- Keeps an encoder's body from turning, while its hub rides on the motor shaft.
- Datum: shaft axis.
- Motor side: two posts with M3 threads, 32 above and below the axis. Their end faces are 7.7 wide and reach in to radius 24.
- Encoder side: two M3 feet, 19.5 left and right of the axis, which lie on the plate's other face.
- A 16 mm shaft neck turns through the middle.
- The shaft end may run out by 0.05 and shift a little lengthwise. The encoder should feel no more than 15 N from this.
- Rotation must be held stiffly, yet the encoder must be adjustable by 3° each way at assembly.
- Room: 85 across.
- 10,000 a year; closed, dry, warm.

Soft sideways but stiff in rotation means a flat gimbal. One set of arms gives up and down, the other left and right, and in turning they all work lengthwise.

It is one stroke of a compound die in hard 301 strip, 0.3 thick. The frame is 50 x 66, and the ears for the posts bring its height to 72. Each ear and each pad hangs on two arms, 1.5 wide and about 15 long, freed by slits. I estimate up to 180 N/mm sideways, so 0.05 of run-out gives 180 x 0.05 = 9 N; to be tested.

The windows behind the ears open in to 22.5 from the axis. The posts reach in to 24, so the moving middle does not touch them.

The post holes are slots 7 long. An M3 screw can move 2 mm each way in them, which at radius 32 is 3.5°. The middle hole, 19, clears the shaft's neck by 1.5 all round.

The part in CadQuery (millimetres):

```python
"""Encoder spring plate."""

import cadquery as cq

CLEAR = {3: 3.4, 4: 4.5, 5: 5.5}
POST_Y = 32
SPRING_T, SPRING_W, SPRING_H, SPRING_HOLE, SPRING_SLOT, SPRING_SCREW_R = 0.3, 50, 66, 19, 7, 19.5
SPRING_ARM, SPRING_SLIT, SPRING_ARM_ENDS, SPRING_EAR, SPRING_PAD, SPRING_POST_ROOM = 1.5, 1.5, (21, 20), (12, 8), 8, 22.5
POSTS = [(0, POST_Y), (0, -POST_Y)]
SPRING_SCREWS = [(SPRING_SCREW_R, 0), (-SPRING_SCREW_R, 0)]


def spring_plate(thickness):
    """A flat gimbal: four arms from the posts' ears and four from the encoder's pads carry a stiff middle. It gives sideways and along the shaft, but not in turning."""
    (ear_w, ear_h), (end_x, end_y) = SPRING_EAR, SPRING_ARM_ENDS
    arm_x, arm_y = SPRING_W / 2 - SPRING_ARM, SPRING_H / 2 - SPRING_ARM
    plate = cq.Workplane("XY").rect(SPRING_W, SPRING_H).extrude(thickness).edges("|Z").fillet(3)

    # a window frees each ear and each pad, and runs on as a slit along their arms
    ear_room = arm_y - SPRING_POST_ROOM
    pad_room = SPRING_PAD + SPRING_SLIT
    for way in (1, -1):
        windows = (
            cq.Workplane("XY")
            .pushPoints([(0, way * (arm_y - SPRING_SLIT / 2))])
            .rect(2 * end_x, SPRING_SLIT)
            .extrude(thickness)
            .pushPoints([(0, way * (arm_y - ear_room / 2))])
            .rect(ear_w + 2 * SPRING_SLIT, ear_room)
            .extrude(thickness)
            .pushPoints([(way * (arm_x - SPRING_SLIT / 2), 0)])
            .rect(SPRING_SLIT, 2 * end_y)
            .extrude(thickness)
            .pushPoints([(way * (arm_x - pad_room / 2), 0)])
            .rect(pad_room, SPRING_PAD + 2 * SPRING_SLIT)
            .extrude(thickness)
        )
        plate = plate.cut(windows)

    ears = cq.Workplane("XY").pushPoints(POSTS).rect(ear_w, ear_h).extrude(thickness)
    pads = cq.Workplane("XY").pushPoints(SPRING_SCREWS).rect(SPRING_PAD, SPRING_PAD).extrude(thickness)
    plate = (
        plate.union(ears)
        .union(pads)
        .edges("|Z")
        .filter(lambda e: abs(e.Center().x) < SPRING_W / 2 - 3.1 or abs(e.Center().y) < SPRING_H / 2 - 3.1)
        .fillet(0.6)
    )

    bore = cq.Workplane("XY").circle(SPRING_HOLE / 2).extrude(thickness)
    # the slots trim the encoder by 3.5 degrees each way
    slots = cq.Workplane("XY").pushPoints(POSTS).slot2D(SPRING_SLOT, CLEAR[3]).extrude(thickness)
    screws = cq.Workplane("XY").pushPoints(SPRING_SCREWS).circle(CLEAR[3] / 2).extrude(thickness)
    return plate.cut(bore).cut(slots).cut(screws)


result = spring_plate(SPRING_T)
```
